- Job: carry a drone's motor inside a plastic pod, so that the motor's screws don't clamp plastic.
- Datum: the motor's axis, with the arm toward 180 degrees.
- Motor, above: 40 mm base with four M3 threads at radius 12.5, at 45, 135, 225 and 315 degrees. The middle of the base is open over 11 mm, and the shaft turns 0.4 mm above the mounting face. Air enters the base at 0, 90 and 270 degrees, around radius 20.
- Pod, below: four M3 inserts at radius 23, at the same angles as the motor's threads. The pod's wall is 53.5 mm across here.
- A 1.6 mm lamp lead comes up at 180 degrees.
- Load: 24 N upward and 0.55 N m about the axis.
- Cooling air rises from below; some drizzle comes with it.
- Quantity: 1,600 a year.

Everything here is a flat pattern of holes, so the bulkhead is laser-cut from 2 mm aluminium. The disc is 53 mm across, which drops into the pod with 0.25 mm a side.

Each motor screw lies on the same radius as a pod screw, 10.5 mm further in. A quarter of the thrust, 6 N, bends the metal between them by 63 N mm. The narrowest strip there is about 10 mm wide, so the stress is only 9 MPa, and the rest can be opened for air.

Three slots of 20 x 8 mm lie under the motor's air ways. On the arm's side a 16 mm wide notch runs in from the edge, so the lamp's lead can be laid in sideways. The 12 mm centre hole keeps the plate away from the turning shaft. All eight screw holes are 3.4 mm.

The part in FreeCAD (millimetres):

```python
"""Bulkhead."""

from math import cos, radians, sin, sqrt

import FreeCAD as App
import Part
from FreeCAD import Vector

DIAGONALS = [45, 135, 225, 315]
M3_CLEAR = 3.4
TOWER_R = 23
BULKHEAD_T, BULKHEAD_D, BULKHEAD_BORE, BULKHEAD_VENT = 2, 53, 12, (20, 8)
MOTOR_PCD = 25
MOTOR_HOLES = [(x * MOTOR_PCD / sqrt(8), y * MOTOR_PCD / sqrt(8)) for x in (-1, 1) for y in (-1, 1)]


def polar(radius, angles):
    return [(radius * cos(radians(angle)), radius * sin(radians(angle))) for angle in angles]


TOWERS = polar(TOWER_R, DIAGONALS)

# Disc outline, open at -x
radius = BULKHEAD_D / 2
notch_r = BULKHEAD_VENT[1]  # way for the lamp's lead
notch_x = -radius + (BULKHEAD_VENT[0] + BULKHEAD_VENT[1] / 2) / 2 - notch_r
rim_x = -sqrt(radius**2 - notch_r**2)
rim_low, rim_high = Vector(rim_x, -notch_r, 0), Vector(rim_x, notch_r, 0)
notch_low, notch_high = Vector(notch_x, -notch_r, 0), Vector(notch_x, notch_r, 0)
outline = Part.Wire([
    Part.Arc(rim_low, Vector(radius, 0, 0), rim_high).toShape(),
    Part.LineSegment(rim_high, notch_high).toShape(),
    Part.Arc(notch_high, Vector(notch_x + notch_r, 0, 0), notch_low).toShape(),
    Part.LineSegment(notch_low, rim_low).toShape(),
])
bulkhead = Part.Face(outline).extrude(Vector(0, 0, BULKHEAD_T))

# Bore and screw holes
cuts = [Part.makeCylinder(BULKHEAD_BORE / 2, BULKHEAD_T)]
for x, y in MOTOR_HOLES + TOWERS:
    cuts.append(Part.makeCylinder(M3_CLEAR / 2, BULKHEAD_T, Vector(x, y, 0)))

# Vent slots, long side across the radius
vent_x = BULKHEAD_VENT[0] - 1
vent_r = BULKHEAD_VENT[1] / 2
vent_y = BULKHEAD_VENT[0] / 2 - vent_r
a, b = Vector(vent_x + vent_r, -vent_y, 0), Vector(vent_x + vent_r, vent_y, 0)
c, d = Vector(vent_x - vent_r, vent_y, 0), Vector(vent_x - vent_r, -vent_y, 0)
slot = Part.Wire([
    Part.LineSegment(a, b).toShape(),
    Part.Arc(b, Vector(vent_x, vent_y + vent_r, 0), c).toShape(),
    Part.LineSegment(c, d).toShape(),
    Part.Arc(d, Vector(vent_x, -vent_y - vent_r, 0), a).toShape(),
])
vent = Part.Face(slot).extrude(Vector(0, 0, BULKHEAD_T))
for angle in (-90, 0, 90):
    cuts.append(vent.rotated(Vector(0, 0, 0), Vector(0, 0, 1), angle))

result = bulkhead.cut(cuts)
Part.show(result)
```
